This is the body of a robot's wrist. It hangs on the forearm and holds the motor and reducer that turn a 160 kg load. Datum: the wrist pin; x ahead, z up.
- Forearm end: 114 mm wide, 47 mm radius. It leaves upward, at most 8° ahead of vertical, and swings back to below level. Its front face tapers, and leans 3.7° further ahead.
- Pin caps: 32 mm sleeves, seated 77 mm from the mid-plane.
- Turning axis: x 122. Reducer from below, seat at z -55: body 115 × 32.5, twelve M5 on 132. Stator 100 mm, z -13 to 19, put in from below. Cover at z 39: 117 mm, three M4 on 109.
- Levelling rod: 16 mm pin at x 141, z 127, clamped between faces at y 63 and 74; the rod pulls with 5 kN at y 101.
- Torque: 300 N m.
- Setting pin for the wrist's zero: 6 mm, from below, 84 mm from the turning axis, 48° from ahead toward the left.
- Each kilogram loads the lift with 5.2.
- 200 a year.

Weight counts five times over here, so it is aluminium. Fork, motor pot and rod ear in one piece call for a casting. At 200 a year a sand pattern suits, with A356 heat treated to T6 and 1.5° of draft on the walls. A 92 mm core spares boring from the solid, and leaves 3 mm a side in the narrowest bore. The draft alone leaves only 0.1 to 1.2 mm to mill off at the pin caps' seats and the ear, too little for sand, so the pattern carries 2 mm more on those faces, at the ear as loose pieces. Where boss, web and ear meet the deck, sharp corners could crack as the casting cools, so the pattern maker rounds them to 3 mm. The model shows the housing milled, and leaves these radii to a note on the pattern's drawing.

The fork's inner faces stand 59 mm from the middle, 2 mm clear of the forearm, and its root at x 52 clears the round end by 5. Above the low deck rise a round boss with a web and, outside the forearm's width, the ear, which leaves the forearm room to lean forward. The deck's rear edge, at z 19, needs more than draft for that: with 1.5° on the fork's root, the forearm's front face at full lean would pass it by only 0.6 mm, less than a sand casting may be out. So above the pin's height the root slopes 12° ahead, which leaves 3.8 mm.

Reducer and stator must share an axis, so their 115 and 100 mm bores are cut from below in one holding. Above the stator the bore narrows to 98 mm and gives it a stop.

The ear stands on the left and is milled to 11 mm at the pin, between the two given faces. Its web has a 50 by 14 mm slot. The 32 mm pin bores are reamed in line.

The part in build123d (millimetres):

```python
"""Wrist housing."""

import math
from types import SimpleNamespace as Sizes
from build123d import *

def polar(radius, angle, about=(0, 0)):
    return about[0] + radius * math.cos(math.radians(angle)), about[1] + radius * math.sin(math.radians(angle))


def tan(angle):
    return math.tan(math.radians(angle))


PITCH = {3: 0.5, 4: 0.7, 5: 0.8, 6: 1, 8: 1.25, 10: 1.5, 12: 1.75, 16: 2, 20: 2.5}
LEAD_IN = 0.5
WRIST_PIVOT = Sizes(name="32005", bore=25, od=47, width=15, cup=11.5, rollers=19, track=16, lean=14, apex=-65, sleeve=32, seal=7, hub=60, seat=77, screw=8, spacer=30)
FRONT_CRANK = polar(190, 42)
ROD_END = Sizes(bore=16, ball=28.6, width=21, eye=42, eye_w=15, length=66, thread=40)
WRIST_AHEAD, WRIST_R, WRIST_DECK, WRIST_SEAT, WRIST_DRAFT = 122, 78, 19, -55, 1.5
FORK_Y, FORK_ROOT, FORK_R, EAR_R, EAR_FOOT = 59, 52, 27, 27, (35, 184)
EAR_FACES = (63, 74)
EAR_FACE_Z = 112
EAR_COLLAR = 40
FORK_SLOPE = 12  # of the fork's root above the pin's height, where the forearm leans over it
CORE_D = 92
WAVE = Sizes(od=147, flange_t=11, pcd=132, body=115, depth=32.5, out=25, length=65.5, bore=36, shaft=44, out_d=97, out_pcd=72, in_d=54, in_pcd=45, screws=12, ratio=80)  # size 32
STATOR = Sizes(od=100, stack=32, winding=6.5, bore=75, gap=0.6, rotor_bore=62, rim=2.5, slots=24)
STATOR_Z = WRIST_SEAT + 42
STATOR_TOP, STATOR_SHOULDER = STATOR_Z + STATOR.stack, STATOR.od - 2
WRIST_TOP = STATOR_TOP + 20  # top of the motor's boss, where the cover sits
BOSS_WEB_W, BOSS_WEB_TOP = 74, WRIST_TOP - 3  # fills the wedges between boss and ear
MOTOR_COVER_D = 117
MOTOR_COVER_PCD = 109
WRIST_ZERO_R, WRIST_ZERO_ANGLE, WRIST_ZERO_D = 84, 48, 6  # a setting pin goes up from the gripper into the housing when the wrist stands at zero
LOW = (Align.CENTER, Align.CENTER, Align.MIN)
HIGH = (Align.CENTER, Align.CENTER, Align.MAX)
X, Y, Z = Vector(1, 0, 0), Vector(0, 1, 0), Vector(0, 0, 1)


def frame(origin, z=Z, x=None):
    """A place whose z axis points out of a face."""
    z = Vector(z)
    return Location(Plane(origin, x_dir=x if x is not None else Y if abs(z.X) > 0.9 else X, z_dir=z))


def circle_of(pcd, count, z=0, start=0, about=(0, 0)):
    return [Pos(*polar(pcd / 2, start + 360 * k / count, about), z) for k in range(count)]


def drill(places, d, depth):
    with Locations(*places):
        Cylinder(d / 2, depth, align=HIGH, mode=Mode.SUBTRACT)


def blind_thread(places, d, depth):
    drill(places, d, depth)
    drill(places, round(d - PITCH[d] + 0.01, 1), depth + 2 * PITCH[d])


def cone_mouth(places, mouth, hole):
    with Locations(*places):
        Cone(hole / 2, mouth / 2, (mouth - hole) / 2, align=HIGH, mode=Mode.SUBTRACT)


def seat(places, d, depth):
    """A bored hole with its lead-in."""
    drill(places, d, depth)
    cone_mouth(places, d + 2 * LEAD_IN, d)


def outline(points, radius=0, plane=Plane.XY):
    """A face through the points, with round corners."""
    area = sum(a[0] * b[1] - a[1] * b[0] for a, b in zip(points, points[1:] + points[:1]))
    with BuildSketch(plane) as sketch:
        Polygon(*(points if area > 0 else points[::-1]), align=None)
        if radius:
            fillet(sketch.vertices(), radius)
    return sketch.sketch


def band(circles, plane=Plane.XY):
    """The face inside a band round the circles (centre, radius), given anticlockwise."""
    pairs = list(zip(circles, circles[1:] + circles[:1]))
    normals = [math.degrees(math.atan2(b[1] - a[1], b[0] - a[0]) - math.acos((ra - rb) / math.dist(a, b))) for (a, ra), (b, rb) in pairs]
    with BuildSketch(plane) as sketch:
        with BuildLine():
            for k, ((a, ra), (b, rb)) in enumerate(pairs):
                if ra:
                    CenterArc(a, ra, normals[k - 1], (normals[k] - normals[k - 1]) % 360)
                Line(polar(ra, normals[k], a), polar(rb, normals[k], b))
        make_face()
    return sketch.sketch


def wrist_casting(stock=0):
    """The housing as cast round its core, parted at the pin's height, with `stock` on the faces for reducer and cover.

    The pattern also carries 2 mm more on the pin caps' seats and the ear, and 3 mm radii where boss, web and ear meet the deck.
    """
    bottom, top = WRIST_SEAT - stock, WRIST_TOP + stock
    with BuildPart() as casting:
        with BuildSketch() as plan:
            with Locations((WRIST_AHEAD, 0)):
                Circle(WRIST_R)
            add(outline([(-40, -WRIST_R), (WRIST_AHEAD, -WRIST_R), (WRIST_AHEAD, 0), (EAR_FOOT[1] + 4, 0), (EAR_FOOT[1] + 4, WRIST_R), (-40, WRIST_R)]))
            fillet([v for v in plan.vertices() if v.X > WRIST_AHEAD + 10 and v.Y > 10], 7)
            add(outline([(-80, -FORK_Y), (FORK_ROOT, -FORK_Y), (FORK_ROOT, FORK_Y), (-80, FORK_Y)], 5), mode=Mode.SUBTRACT)
        extrude(plan.sketch, FRONT_CRANK[1] + EAR_R + 5, taper=WRIST_DRAFT)
        slope = Plane((FORK_ROOT - 0.1, 0, 0), x_dir=(1, 0, -tan(FORK_SLOPE)), z_dir=(tan(FORK_SLOPE), 0, 1))  # 0.1 back, so that the cut starts just above the parting
        extrude(outline([(-40, 1 - FORK_Y), (0, 1 - FORK_Y), (0, FORK_Y - 1), (-40, FORK_Y - 1)], 5, slope), WRIST_TOP, mode=Mode.SUBTRACT)
        extrude(plan.sketch, -bottom, dir=-Z, taper=WRIST_DRAFT)
        with BuildPart(mode=Mode.INTERSECT):
            extrude(band([((0, 0), FORK_R), ((FORK_ROOT - 4 + 2.4 * stock, bottom), 0), ((300, bottom), 0), ((300, WRIST_DECK), 0), ((FORK_R, WRIST_DECK), 0)], Plane.XZ), 100, both=True)
            with Locations((WRIST_AHEAD, 0, 0)):
                Cone(MOTOR_COVER_D / 2 + 3, MOTOR_COVER_D / 2 + 3 - top * tan(WRIST_DRAFT), top, align=LOW)
            with BuildSketch() as web, Locations((WRIST_AHEAD, WRIST_R / 2)):
                Rectangle(BOSS_WEB_W, WRIST_R)
            extrude(web.sketch, BOSS_WEB_TOP, taper=WRIST_DRAFT)
            with BuildPart():
                extrude(band([((EAR_FOOT[0] - 20, 0), 0), ((EAR_FOOT[1] + 2, 0), 0), (FRONT_CRANK, EAR_R), ((62, 88), 0)], Plane.XZ.offset(-FORK_Y + 5)), -30)
                split(bisect_by=Plane((0, FORK_Y, 0), z_dir=(0, 1, -tan(WRIST_DRAFT))))
        drill([Pos(WRIST_AHEAD, 0, top)], CORE_D, top - bottom)
    return casting.part


EAR_SLOT = ((106, 78), 36, 14, -64)  # centre, length, width, direction


def motor_cover_holes(z, about=(0, 0)):
    return circle_of(MOTOR_COVER_PCD, 3, z, 60, about)


axis = (WRIST_AHEAD, 0)
with BuildPart() as housing:
    add(wrist_casting())
    seat([frame((*axis, WRIST_SEAT), -Z)], WAVE.body, WAVE.depth + 1)
    drill([frame((*axis, WRIST_SEAT), -Z)], STATOR.od, STATOR_TOP - WRIST_SEAT)
    drill([Pos(*axis, WRIST_TOP)], STATOR_SHOULDER, WRIST_TOP - WRIST_SEAT)
    drill([frame((*polar(WRIST_ZERO_R, WRIST_ZERO_ANGLE, axis), WRIST_SEAT), -Z)], WRIST_ZERO_D, 12)
    blind_thread([at * Rot(180, 0, 0) for at in circle_of(WAVE.pcd, WAVE.screws, WRIST_SEAT, 15, axis)], 5, 11)
    blind_thread(motor_cover_holes(WRIST_TOP, axis), 4, 14.5)
    for i in (-1, 1):
        split(bisect_by=Plane((0, i * WRIST_PIVOT.seat, 0), z_dir=Y * -i))
        seat([frame((0, i * WRIST_PIVOT.seat, 0), Y * i)], WRIST_PIVOT.sleeve, 30)
    drill([frame((FRONT_CRANK[0], EAR_FACES[1] + 4, FRONT_CRANK[1]), Y)], EAR_COLLAR + 2, 4)
    with Locations((FRONT_CRANK[0], EAR_FACES[0], EAR_FACE_Z)):  # milled under the pin's head
        Box(2 * WRIST_R, 4, 2 * EAR_R, align=(Align.CENTER, Align.MAX, Align.MIN), mode=Mode.SUBTRACT)
    drill([frame((FRONT_CRANK[0], WRIST_R, FRONT_CRANK[1]), Y)], ROD_END.bore, 30)
    with BuildSketch(Plane.XZ.offset(-WRIST_R)), Locations(EAR_SLOT[0]):
        SlotCenterToCenter(*EAR_SLOT[1:3], rotation=EAR_SLOT[3])
    extrude(amount=25, mode=Mode.SUBTRACT)

result = housing.part
```
